Lower half of the clamp that grips a robot's welding torch. Datum: the torch's axis and the middle of its grip.

- Torch: 38 mm grip between two larger collars 32 mm apart. A 4 mm hole in its underside, at the middle and 5 mm deep, can take a pin that sets its angle.
- Bracket: a flat, 44 mm wide, 36 mm below the axis. Two M6 screws come up through it 13 mm each side of the middle. Two 4 mm pins stand out of it at 10 mm along, 15 mm across, on opposite corners: seen from above with the nozzle ahead, a round one at the rear right and a diamond one at the front left.
- Clamp cap above: two M5 screws come down 24 mm each side of the axis.
- The cap must pinch the torch, not close on this part.
- Load moment 12 N m.
- 400 a year, and torches get changed often.

Length comes first: 31.4 mm leaves 0.3 mm to each collar, so the torch drops in but can't wander along its axis.

The top ends 0.5 mm below the torch's centre. With the cap the same distance above, a 1 mm gap stays open and the M5 screws squeeze the grip. Those screws set the width. At 24 mm from the axis a 5 mm thread has 2.5 mm of metal toward the 38 mm bore and 2.5 mm outside, which gives 58 mm at the top. Below, the sides slope in to the bracket's 44 mm.

Under the bore 17 mm of metal remains, enough for M6 threads 11 mm deep and for the pin that sets the torch's angle. Two reamed holes in the foot fit the bracket's pins. I mill it from 6061-T6 flat bar and tumble it.

The model, in FreeCAD:

```python
"""Torch saddle. x runs along the torch toward its nozzle, and z up; the torch's axis lies at y = 0, z = 152, and the middle of its grip at x = 212."""

import math
import FreeCAD as App
import Part
from FreeCAD import Vector

PITCH = {3: 0.5, 4: 0.7, 5: 0.8, 6: 1, 8: 1.25, 10: 1.5, 12: 1.75, 16: 2, 18: 1, 25: 1.5}
TAP_DRILL = {3: 2.5, 4: 3.3, 5: 4.2, 6: 5, 8: 6.8, 10: 8.5, 12: 10.2, 16: 14, 18: 17, 25: 23.5}
WAY = {"+Z": Vector(0, 0, 1), "-Z": Vector(0, 0, -1)}


def grid(us, vs):
    return [(u, v) for u in us for v in vs]


def both(size):
    return -size, size


def drilled(side, level, at, d, depth, pilot_d, drill_depth, over=0):
    """Blind holes of diameter d, each with its pilot drill going on to drill_depth and a conical end."""
    out = WAY[side]
    pilot = pilot_d / 2
    tools = []
    for x, y in at:
        mouth = Vector(x, y, level)
        hole = Part.makeCylinder(d / 2, depth + over, mouth + out * over, -out)
        drill = Part.makeCylinder(pilot, drill_depth - depth, mouth - out * depth, -out)
        tip = Part.makeCone(pilot, 0, pilot * math.tan(math.radians(20)), mouth - out * drill_depth, -out)
        tools.append(hole.multiFuse([drill, tip]))
    return tools


def tapped(side, level, at, size, depth):
    return drilled(side, level, at, size, depth, TAP_DRILL[size], depth + 3 * PITCH[size])


def reamed(side, level, at, d, depth, over=0):
    return drilled(side, level, at, d, depth, d - 0.2, depth + 1.5, over)


BRACKET_Y = 22
BRACKET_Z = 116
TORCH_Z, TORCH_GRIP_D, CLAMP_FROM, CLAMP_LENGTH, CLAMP_HALF, CLAMP_GAP = 152, 38, 196, 32, 29, 1
CLAMP_MIDDLE = CLAMP_FROM + CLAMP_LENGTH / 2
CLAMP_END_PLAY = 0.3  # at each end of saddle and cap, between the collars of the torch's mount
SADDLE_FROM, SADDLE_LENGTH = CLAMP_FROM + CLAMP_END_PLAY, CLAMP_LENGTH - 2 * CLAMP_END_PLAY
SADDLE_SCREWS, PINCH_SCREWS = grid([CLAMP_MIDDLE], both(13)), grid([CLAMP_MIDDLE], both(24))
SADDLE_DOWELS = [(CLAMP_MIDDLE + 10 * way, 15 * way) for way in (-1, 1)]
KEY_PIN_HOLE = reamed("+Z", TORCH_Z - TORCH_GRIP_D / 2, [(CLAMP_MIDDLE, 0)], 4, 12, over=1)  # its pin clocks the torch
SADDLE_TOP = TORCH_Z - CLAMP_GAP / 2
SADDLE_OUTLINE = [(-BRACKET_Y, BRACKET_Z), (BRACKET_Y, BRACKET_Z), (CLAMP_HALF, TORCH_Z - 20), (CLAMP_HALF, SADDLE_TOP), (-CLAMP_HALF, SADDLE_TOP), (-CLAMP_HALF, TORCH_Z - 20)]
GRIP = Part.makeCylinder(TORCH_GRIP_D / 2, SADDLE_LENGTH, Vector(SADDLE_FROM, 0, TORCH_Z), Vector(1, 0, 0))
SADDLE_CUTS = [
    GRIP,
    *tapped("-Z", BRACKET_Z, SADDLE_SCREWS, 6, 11),  # bracket screws
    *tapped("+Z", SADDLE_TOP, PINCH_SCREWS, 5, 11),  # pinch screws
    *reamed("-Z", BRACKET_Z, SADDLE_DOWELS, 4, 9),  # dowels
    *KEY_PIN_HOLE,
]

points = [Vector(SADDLE_FROM, y, z) for y, z in SADDLE_OUTLINE]
saddle = Part.Face(Part.makePolygon(points + points[:1])).extrude(Vector(SADDLE_LENGTH, 0, 0))

# round the lengthwise edges, a pair at each height
for z, radius in [(BRACKET_Z, 2), (TORCH_Z - 20, 8), (SADDLE_TOP, 1)]:
    edges = [e for e in saddle.Edges
             if abs(e.BoundBox.XLength - SADDLE_LENGTH) < 0.01 and abs(e.CenterOfMass.z - z) < 0.01]
    saddle = saddle.makeFillet(radius, edges)

result = saddle.cut(SADDLE_CUTS)
Part.show(result)
```
